Steel on steel would clatter each time a door latch's catch meets its striker. The catch therefore needs a softer skin where the bar touches it.

- Datum: catch axis, door shut. The bar is 8 mm thick, at (13, 0).
- The steel catch is 5 mm thick. Its fork is 11.2 mm wide, opens along x turned by 12 degrees, and ends in a half round. The prongs reach 3.6 mm (rear) and 6 mm (front) past the bar's centre.
- Two 3 mm holes pass through the steel at (6.5, 10) and (12, -10).
- Free space: 1.2 mm above the steel and 1.9 mm below it, down to a greased nylon floor.
- Round the axis, the catch's spring stands 1.6 mm above that floor, out to a radius of 7 mm. Its coil can shift about 0.3 mm sideways. Beside it a fixed post, 1.7 mm high, takes up 7.4 to 10.5 mm from the axis, at 103 to 127 degrees from x. The catch can turn up to 15 degrees past shut, towards the post.
- The two ground locking steps on the rim must stay bare.
- It has to survive 100,000 closings. 200,000 are needed a year.

A hard elastomer, TPU, takes the knocks without being cut through by the bar. It is moulded straight onto the hardened catch, so it needs no glue and no fitting step.

The lining is 1.5 mm thick on the fork's flanks and about 1 mm at its root. That leaves 8.2 mm for the 8 mm bar. It wraps the tips of both prongs, because the bar meets a tip first when the door closes.

Skins above and below the steel, joined through the two 3 mm holes, lock it in place. The upper skin is 0.8 mm thick. The lower one is 1.7 mm and ends 0.2 mm above the floor, so the catch can lean on plastic there instead of steel. The outline stops short of the locking steps, where the mould shuts off on bare metal.

Beside the spring, the skins keep 7.7 mm from the axis. With their edge at 7.01 mm, the lower skin would miss the spring's coil by only 0.01 mm, and the coil can shift about 0.3 mm, so the two would rub. The play of the catch on its shaft and of the nylon body on its rivets adds nearly 0.2 mm. Of the 0.7 mm between coil and skin, that leaves 0.2 mm at worst.

CAD program (CadQuery, mm):

```python
"""Cladding."""

from math import acos, atan2, cos, degrees, dist, hypot, radians, sin

import cadquery as cq


def polar(r, angle, about=(0, 0)):
    return (about[0] + r * cos(radians(angle)), about[1] + r * sin(radians(angle)))


def bearing(point, about=(0, 0)):
    return degrees(atan2(point[1] - about[1], point[0] - about[0]))


def turned(point, angle, about=(0, 0)):
    """A lever's point, turned about its pivot, which lies at about."""
    return polar(dist((0, 0), point), bearing(point) + angle, about)


FLOOR = -10.8
CATCH_AT = (0, 0)
PAWL_AT = (36, 1)
HALF = 37
FULL = 61
BORE = 8
STRIKER_X = 13
STRIKER_D = 8
CATCH_T, CATCH_Z, CATCH_R, PAWL_R, BITE = 5, -3.9, 21.5, 24, 3.5
HUB_R, NOTCH_R, HEEL_R, BELLY, RIM_END, HEEL = 12.8, 9.8, 16.5, (18.8, -50), 107, -100
FORK, LINING, SKIN, KEY_D = STRIKER_D / 2 + 0.1, 1.5, 0.8, 3
FORK_LEAN, REAR_PRONG, FRONT_PRONG = 12, 3.6, 6  # the fork leans, so that its long front prong hooks the striker at half latch too
SPAN = dist(CATCH_AT, PAWL_AT)
TOOTH_ANGLE = bearing(CATCH_AT, PAWL_AT) % 360 - degrees(acos((SPAN**2 + PAWL_R**2 - CATCH_R**2) / (2 * SPAN * PAWL_R)))
DROP = degrees(BITE / PAWL_R)
STEP_ANGLE = TOOTH_ANGLE + DROP / 2  # the way that the pawl pushes on a step
STEP_TIP = polar(PAWL_R, TOOTH_ANGLE, PAWL_AT)
STEPS = [[turned(p, angle) for p in (polar(depth, STEP_ANGLE + 90, STEP_TIP), STEP_TIP)] for depth, angle in ((5, 0), (4, FULL - HALF))]  # root and tip: full latch, half latch


def in_fork(along, across):
    """A point of the shut catch, measured from the striker's centre along the fork and across it."""
    return turned((along, across), FORK_LEAN, (STRIKER_X, 0))


CLADDING = [(*in_fork(REAR_PRONG + 1.9, FORK), 1.5), (*polar(17.5, 29), 1), (*polar(15.4, 34), 1), (*polar(16, 60), 6), (*polar(18.5, 86), 2), (1, 8.9, 1), (7.7, 3.9, 6), (7.7, -9, 2),  # keeps 7.7 from the axis, clear of the spring's coil
            (*polar(19.9, -50), 0.8), (*polar(21.1, -26), 15), (*in_fork(FRONT_PRONG + 1.1, -FORK), 1.5), (*in_fork(-FORK, -FORK), 4), (*in_fork(-FORK, FORK), 4)]
CATCH_HOLES = [((0, 0), BORE), ((6.5, 10), KEY_D), ((12, -10), KEY_D)]
CATCH_COIL = 6.5
CATCH_LEG = 9
CATCH_HOOK = 148
CATCH_HOOK_R = hypot(CATCH_COIL, CATCH_LEG)
CATCH_SPRING = dict(wire=1)


def rounded(face, corners, r):
    """The face with the vertices at these corners filleted."""
    vertices = [min(face.Vertices(), key=lambda v: dist(v.toTuple()[:2], c)) for c in corners]
    return face.fillet2D(r, vertices)


def outline(corners):
    face = cq.Face.makeFromWires(cq.Workplane("XY").polyline([c[:2] for c in corners]).close().val())
    for x, y, r in corners:
        face = rounded(face, [(x, y)], r)
    return face


def catch_outline():
    """The catch as it lies when fully latched: fork, two steps, the rim that the pawl rides on, the spring's notch, and the heel that backs the front prong"""
    (root, tip), (half_root, half_tip) = STEPS
    fork, hook = FORK + LINING, CATCH_HOOK + FULL - degrees(CATCH_SPRING["wire"] / 2 / CATCH_HOOK_R)
    rear, front, valley = in_fork(REAR_PRONG, fork), in_fork(FRONT_PRONG, -fork), turned(half_root, -5)
    rim_end, heel = polar(CATCH_R, RIM_END), polar(HEEL_R, HEEL)
    necks, notch = [polar(HUB_R, angle) for angle in (RIM_END, HEEL)], [polar(r, hook) for r in (HUB_R, NOTCH_R)]
    wire = (
        cq.Workplane("XY")
        .polyline([in_fork(0.5, fork), rear, root, tip, valley, half_root, half_tip])
        .radiusArc(rim_end, -CATCH_R)
        .lineTo(*necks[0])
        .radiusArc(notch[0], -HUB_R)
        .lineTo(*notch[1])
        .radiusArc(necks[1], -HUB_R)
        .lineTo(*heel)
        .threePointArc(polar(*BELLY), front)
        .lineTo(*in_fork(0.5, -fork))
        .threePointArc(in_fork(0.5 - fork, 0), in_fork(0.5, fork))
        .close()
        .val()
    )
    face = cq.Face.makeFromWires(wire)
    for corners, r in (((root, tip, half_root, half_tip, *notch), 0.5), ((rear, front, heel, rim_end, necks[1]), 0.8), ((valley, necks[0]), 2)):
        face = rounded(face, corners, r)
    return face


def flat_piece(face, thickness, holes):
    """A blank under z = 0 with its round holes."""
    piece = cq.Workplane("XY").add(face).extrude(-thickness)
    for at, d in holes:
        piece = piece.pushPoints([at]).hole(d)
    return piece


def make_catch():
    return flat_piece(catch_outline(), CATCH_T, CATCH_HOLES)


result = (
    cq.Workplane("XY")
    .add(outline(CLADDING))
    .extrude(FLOOR + 0.2 - CATCH_Z - SKIN)  # it runs on the body's floor
    .translate((0, 0, SKIN))
    .cut(make_catch())
)
```
